A transformer's supply voltage is set by links between neighbouring screw terminals. For 240 V, one link joins terminals 1 and 2 and another joins 3 and 4. For 480 V, both lie stacked across 2 and 3. The fitter has only a screwdriver and eases the screws without removing them.

Datum: the line through the screw axes, at the terminals' flat top face. Screws are 4.17 mm in diameter, 13.6 mm apart, with captive washers 10.9 mm square. Each bay is 11.3 mm wide, with its back wall 6.7 mm behind the datum and its front open. Up to 3.6 mm above the terminals, the barriers between bays end 11.8 mm in front of the datum. The block's front face is at 14.3 mm, and nothing may stand out past it.

Bare wires are clamped on top of the link at 1.8 N m. Each link carries 2.2 A continuously and 6.5 A briefly. Keep 5.9 mm of air between the two links past the barrier's end, whatever their sideways play. Cabinet air reaches 40 °C. Yearly need: 40,000.

Since the screws stay in, the link must slide in from the front, so it is a flat piece with two open forks. I blank it from 0.8 mm brass strip and tin it for a sound contact. Two stacked for 480 V are only 1.6 mm high.

Each fork's slot is 4.7 mm wide, which clears the 4.17 mm screw. The fork is 10.8 mm wide in the 11.3 mm bay and 11.5 mm long, so it reaches under the washer's full length and gives a bare wire a flat bed.

In front of the forks the legs narrow to 7.2 mm. Two links side by side are then 13.6 − 7.2 = 6.4 mm apart, or 5.9 mm when each shifts 0.25 mm towards the other. Legs as wide as the forks would leave 2.8 mm.

The bridge is 2.3 mm wide. It passes 0.2 mm in front of the barrier and ends flush with the block. It carries 6.5/(2.3 × 0.8) = 3.5 A/mm² at the brief peak and 1.2 A/mm² continuously.

The model, in CadQuery:

```python
"""Jumper."""

import cadquery as cq

BLOCK_X = (16, 39)
PITCH = 13.6
SCREW_X = 24.7
JUMPER_T, JUMPER_LEG, JUMPER_BRIDGE = 0.8, 7.2, 2.3  # narrow legs keep two jumpers 6.4 apart past a barrier's end
FORK_X, FORK_W, FORK_GAP = (-5.5, 6), 10.8, 4.7  # a fork fills its bay, so that a wire lies flat on it
JUMPER_X = FORK_X[0], BLOCK_X[1] - SCREW_X


def span(u, v):
    """A rectangle between two pairs of coordinates, as its corners."""
    return [(u[0], v[0]), (u[1], v[0]), (u[1], v[1]), (u[0], v[1])]


def about(width):
    return -width / 2, width / 2


def plate(corners):
    return cq.Workplane("XY").polyline(corners).close().extrude(JUMPER_T)


slot = (
    cq.Workplane("XY")
    .center(FORK_X[0], 0)
    .slot2D(-2 * FORK_X[0] + FORK_GAP, FORK_GAP)
    .extrude(JUMPER_T)
)
leg = (
    plate(span(JUMPER_X, about(JUMPER_LEG)))
    .union(plate(span(FORK_X, about(FORK_W))))
    .cut(slot)
)

jumper = (
    plate(span((JUMPER_X[1] - JUMPER_BRIDGE, JUMPER_X[1]), about(PITCH)))
    .union(leg.translate((0, -PITCH / 2, 0)))
    .union(leg.translate((0, PITCH / 2, 0)))
    .edges("|Z")
    .filter(lambda e: abs(e.Center().x) > FORK_GAP / 2 + 1)
    .fillet(JUMPER_T / 2)
)

result = jumper
```
